To change a truck's battery, one fitter pulls the 100 kg pack sideways out of its steel box, and two of these parts are what it slides on. Each lies across the box on a flat 8 mm steel floor, 736 mm long between the side walls; the pack's underside is flat steel, 730 mm long in that direction, and M8 screws come up through floor and strip into it at 345 mm either side of the middle. It is used dry, indoors, and 300 are needed a year.

What matters is that one person can move the pack, with no grease to collect dirt. Acetal runs dry on steel with a friction of roughly 0.25, so 100 kg needs a pull of about 250 N.

Each strip is 30 mm wide, 6 thick and 730 long, as long as the pack. The bearing pressure is then only 981 N / (2 x 30 x 730 mm²), about 0.02 MPa. Wear will come from grit and from the pack's edge as it enters.

That is why the three M5 screws, at the middle and 300 mm either side, are countersunk with their heads 0.5 mm under the face. The strip can lose that much before steel rubs on steel. Two 9 mm holes pass the pack's own screws.

It is laser-cut from sheet, then drilled and countersunk; the ends have 6 mm corners.

The part in build123d (millimetres):

```python
"""Slide strip. The battery slides in and out on two of them."""

import math
from build123d import *

SIDES = (-1, 1)  # near, far
CLEAR = {3: 3.4, 4: 4.5, 5: 5.5, 6: 6.6, 8: 9, 10: 11, 12: 13.5}
PACK_W = 730
SLIDE_T = 6
SLIDE_W = 30
SLIDE_SCREW_YS = (-300, 0, 300)
SLIDE_WEAR = 0.5
PACK_SCREW_Y = 345


def rounded(corners, close=True):
    """A wire through corners (u, v); a corner (u, v, r) is rounded."""
    points, stops = [Vector(*c[:2]) for c in corners], []
    for k, corner in enumerate(corners):
        p = points[k]
        if len(corner) < 3:
            stops.append((p, None, p))
            continue
        a, b = (points[k - 1] - p).normalized(), (points[(k + 1) % len(points)] - p).normalized()
        half, r = math.acos(a.dot(b)) / 2, corner[2]
        stops.append((p + a * (r / math.tan(half)), p + (a + b).normalized() * (r / math.sin(half) - r), p + b * (r / math.tan(half))))
    edges = []
    for k, (start, middle, end) in enumerate(stops):
        if middle is not None:
            edges.append(Edge.make_three_point_arc(start, middle, end))
        following = stops[(k + 1) % len(stops)][0]
        if (close or k + 1 < len(stops)) and (following - end).length > 1e-6:
            edges.append(Edge.make_line(end, following))
    return Wire(edges)


class Holes(BaseSketchObject):
    """Round holes of one diameter."""

    def __init__(self, d, *centres):
        faces = [Face(Wire.make_circle(d / 2, Plane((*c, 0)))) for c in centres or [(0, 0)]]
        super().__init__(Compound(faces), mode=Mode.SUBTRACT)


class Countersunk(BasePartObject):
    """A hole toward -z for an ISO 10642 screw whose head lies so far under the face."""

    def __init__(self, d, depth, under):
        rim, r = 1.12 * d + under, CLEAR[d] / 2
        super().__init__(Solid.revolve(Plane.XZ * Face(rounded([(0, 0), (rim, 0), (r, r - rim), (r, -depth), (0, -depth)])), 360, Axis.Z), mode=Mode.SUBTRACT)


with BuildPart() as part:
    with BuildSketch():
        RectangleRounded(SLIDE_W, PACK_W, 6)
        Holes(CLEAR[8], *[(0, s * PACK_SCREW_Y) for s in SIDES])
    extrude(amount=SLIDE_T)
    with Locations(*[(0, y, SLIDE_T) for y in SLIDE_SCREW_YS]):
        Countersunk(5, SLIDE_T, SLIDE_WEAR)

result = part.part
```
